This is the lower deck of a 55 g racing quadcopter. It carries the electronics and holds the battery beneath it. Datum: the deck's centre, x across, y to the rear.

- Two upright plates, 1.5 mm thick, stand with their mid-planes at y = ±30. Each has two slots 5.2 x 1.2 mm, centred at x = ±7.1, to hold the deck.
- Four posts, 3.3 mm in diameter and tapped M2, stand on it at (±12, ±23). Screw heads are 3.6 mm.
- Foam tape sits at y = -8 and 17.3 (11.5 x 7 mm each) and at y = -24.7 (20.4 x 5 mm).
- A 0.8 mm circuit board leans back 9 degrees. Its two 3 mm wide tenons enter the deck at x = ±5.5, y = -21.1, and must locate it.
- A 14.5 g pack, 25 x 40 x 7 mm plus its 3 mm end, hangs below in a 1 mm rubber band that is changed by hand.
- Load: 25 N down on either pair of posts, or on a single post.
- Carbon fibre is not available. 10,000 a year.

The 1.2 mm slots call for a 1 mm sheet. It is glass-epoxy laminate, G10 or FR4. Phenolic laminate would be about 0.5 g lighter and route more cleanly, but it can break under the 25 N, as the sums below show. Glass wears the cutter, so that is carbide, and the dust is drawn off at the router. The outline can change without a tool.

Four tabs, 5 mm wide and 1.5 mm long, fill the uprights' slots and end flush with their outer faces. Reliefs of 0.55 mm radius beside each tab let the shoulders seat square. Ears of 2.1 mm radius carry the 2.2 mm screw holes.

The leaning board takes 0.8/cos 9° + 1 x tan 9° = 0.97 mm of slot, so the slots are 1.1 mm wide.

Two T-shaped hooks on each side hold the band: the neck is 2.2 mm wide and the head 3.4 mm, so the band cannot slip off outward.

Four windows save mass and stop short of the tape. Behind the front posts, at y = -18, they leave 8 mm of width. There 25 N on the front pair gives 25 x 7/60 x 48 = 140 N mm on 1.33 mm³, or 105 MPa. On a single front post, the strip on that side takes more than its share: 140 N mm on its 0.5 mm³ alone would be 280 MPa. Phenolic laminate breaks at about 100 to 150 MPa, so it would have little or no margin on the front pair and could break on a single post. Glass-epoxy laminate breaks above 300 MPa. That is over 2.8 times the stress on the front pair, but only 7% above the 280 MPa of a single post, and the sums leave out the extra stress at the windows' corners. The deck still needs a load test on a single post.

The part in build123d (millimetres):

```python
"""Floor plate."""

import math
from build123d import *

ARM = 30
UPRIGHT_T = 1.5
CORNER_R = 0.55  # inside corners and reliefs for the 1 mm router
RELIEF = 0.35  # a relief's centre lies so far inside its corner, each way
FLAT_T = 1  # glass-epoxy laminate, G10 or FR4; phenolic is too weak for the load on the posts
FLOOR_Z = 8
POST_X, POST_Y = 12, 23
EAR_R = 2.1
SCREW_HOLE_D = 2.2
TAB_X, TAB_W = 7.1, 5
FLOOR_HALF = 10.5
FLOOR_END = ARM - UPRIGHT_T / 2
HOOK_Y = 12
HOOK = [(FLOOR_HALF, 1.1), (11.9, 1.1), (12.5, 1.7), (13.7, 1.7)]  # half of one hook, about its middle
FLOOR_WINDOWS = [[(1, 21.5), (7.5, 21.5), (7.5, 26.5), (1, 26.5)], [(1, -12), (1, -18.5), (7.5, -18.5), (7.5, -12)]]  # they end short of the foam tape and the leaning board's slots
CAMERA_AT, CAMERA_TILT = (0, -24.5, 10.9), 9
VIDEO_T = 0.8
BOARD_GAP = 2.5
TX_Z = -2 * VIDEO_T - BOARD_GAP
TENON_X = 5.5
TENON_W = 3
TENON_SLOT = 1.1


def flipped(points):
    """The other half of a symmetric outline, in the same sense of travel."""
    return [(-x, y) for x, y in reversed(points) if x]


def whole(half):
    return [p for p in half if p[0]] + flipped(half)


def routed(sketch):
    """The outline with every inside corner rounded to suit the cutter."""
    face, corners = sketch.faces()[0], []
    for corner in face.vertices():
        at = Vector(corner)
        inside = sum(face.is_inside(at + Vector(0.05, 0, 0).rotate(Axis.Z, 15 * k + 3)) for k in range(24))
        if inside > 13:
            corners.append(corner)
    return face.fillet_2d(CORNER_R, corners)


def cage_outline(half, windows):
    """A flat plate with an ear at each post, and its windows on both sides of the spine."""
    with BuildSketch() as outline:
        Polygon(*whole(half), align=None)
        with GridLocations(2 * POST_X, 2 * POST_Y, 2, 2):
            Circle(EAR_R)
        for window in windows:
            Polygon(*window, align=None, mode=Mode.SUBTRACT)
            Polygon(*flipped(window), align=None, mode=Mode.SUBTRACT)
    return routed(outline.sketch)


def transmitter_y(z):
    """Where the middle of the leaning circuit board passes the height z above the craft's feet; the plate itself is drawn with its underside at z = 0."""
    tilt = math.radians(CAMERA_TILT)
    return CAMERA_AT[1] + (z - CAMERA_AT[2]) * math.tan(tilt) - (TX_Z + VIDEO_T / 2) / math.cos(tilt)


hooks = [point for y in (-HOOK_Y, HOOK_Y) for point in [(x, y - w) for x, w in HOOK] + [(x, y + w) for x, w in reversed(HOOK)]]  # the left pair
with BuildPart() as plate:
    with BuildSketch():
        add(cage_outline([(FLOOR_HALF + 1, -FLOOR_END), (FLOOR_HALF, -POST_Y), *hooks, (FLOOR_HALF, POST_Y), (FLOOR_HALF + 1, FLOOR_END)], FLOOR_WINDOWS))
        with GridLocations(2 * TAB_X, 2 * ARM, 2, 2):
            Rectangle(TAB_W, UPRIGHT_T)
        with Locations(*[(x + side * (TAB_W / 2 + RELIEF), end * (FLOOR_END + RELIEF)) for x in (-TAB_X, TAB_X) for side in (-1, 1) for end in (-1, 1)]):
            Circle(CORNER_R, mode=Mode.SUBTRACT)
        with Locations(*[(x, transmitter_y(FLOOR_Z + FLAT_T / 2)) for x in (-TENON_X, TENON_X)]):
            SlotCenterToCenter(TENON_W, TENON_SLOT, mode=Mode.SUBTRACT)
    extrude(amount=FLAT_T, dir=(0, 0, 1))
    with GridLocations(2 * POST_X, 2 * POST_Y, 2, 2):
        Hole(SCREW_HOLE_D / 2)

result = plate.part
```
